- Job: make the sleeve of a shaft seal turn with the agitator shaft, and hold it there.
- Heights in mm from the collar's underside, which runs 3 above a fixed cover.
- Shaft: 75 h8, plain. It may not be machined, but light marks are accepted.
- Sleeve: its end, 89.95 across, reaches up to 23. At 8 it has six round pockets, 10.5 wide, 60° apart, with floors at radius 43.
- Torque: 10 Nm at a cold start; 800 rpm. Pressure may also push the shaft upward with 1.5 kN.
- Room: 120 across, inside the heads of a guard's screws, and 65 high.
- A fitter locks it on site with hand tools from the side.
- Indoors, wiped with solvent; 120 a year.

With no keyway to use, I grip the shaft with set screws. Six M10 with cup points share 10 Nm at a radius of 37.5, which is 267 N in all, or 44 N each. The upward push adds 1,500 / 6 = 250 N each. Six more stand in the sleeve's pockets, so the sleeve is driven positively.

The lower bore is 90 and 23 deep, and the sleeve's end meets its floor. With an outside of 112 the wall there is 11, a little more than one thread diameter. Round the shaft it is 18.5.

The rows are at 8, to meet the pockets, and at 32, so the upper holes stay 4 clear of the sleeve's seat. A height of 40 closes the collar above them.

It is turned from 304, with both bores in one chucking so that shaft and sleeve stay in line. The twelve holes are drilled and tapped in an indexing jig.

The model, in build123d:

```python
"""Drive collar."""

from build123d import *

SHAFT_D = 75
SHAFT_BORE = SHAFT_D + 0.05  # ISO 286 F8, on an h8 shaft
EDGE = 0.5  # chamfer on plain edges
SET_D = 10
COLLAR_D = 112
COLLAR_H = 40
COLLAR_SEAT_D, COLLAR_SEAT_H = 90, 23
SLEEVE_ROW, SHAFT_ROW = 8, 32  # heights of the set screws on the collar
SETS, SET_ANGLE, SET_CSK = 6, 43, 11
UP = (Align.CENTER, Align.CENTER, Align.MIN)
DOWN = (Align.CENTER, Align.CENTER, Align.MAX)


def annulus(bore, outside, z=0):
    with BuildSketch(Plane.XY.offset(z)) as ring:
        Circle(outside / 2)
        Circle(bore / 2, mode=Mode.SUBTRACT)
    return ring.sketch


def rims(builder, *places):
    """The circular edges at these (diameter, height) places."""
    return [edge for edge in builder.edges().filter_by(GeomType.CIRCLE) for d, z in places
            if abs(2 * edge.radius - d) < 0.001 and abs(edge.arc_center.Z - z) < 0.001]


def radial(radius, z, count=1, start=0):
    """Places round the axis whose own z points outward."""
    return [Rot(Z=start + i * 360 / count) * Pos(radius, 0, z) * Rot(Y=90) for i in range(count)]


with BuildPart() as collar:
    extrude(annulus(SHAFT_BORE, COLLAR_D), COLLAR_H)
    Cylinder(COLLAR_SEAT_D / 2, COLLAR_SEAT_H, align=UP, mode=Mode.SUBTRACT)
    chamfer(rims(collar, (COLLAR_D, 0), (COLLAR_D, COLLAR_H), (COLLAR_SEAT_D, 0),
                 (SHAFT_BORE, COLLAR_SEAT_H), (SHAFT_BORE, COLLAR_H)), EDGE)
    for row in SLEEVE_ROW, SHAFT_ROW:
        with Locations(radial(COLLAR_D / 2, row, SETS, SET_ANGLE)):
            Hole(SET_D / 2, COLLAR_D / 4)
            Cone(SET_CSK / 2 - 2, SET_CSK / 2, 2, align=DOWN, mode=Mode.SUBTRACT)

result = collar.part
```
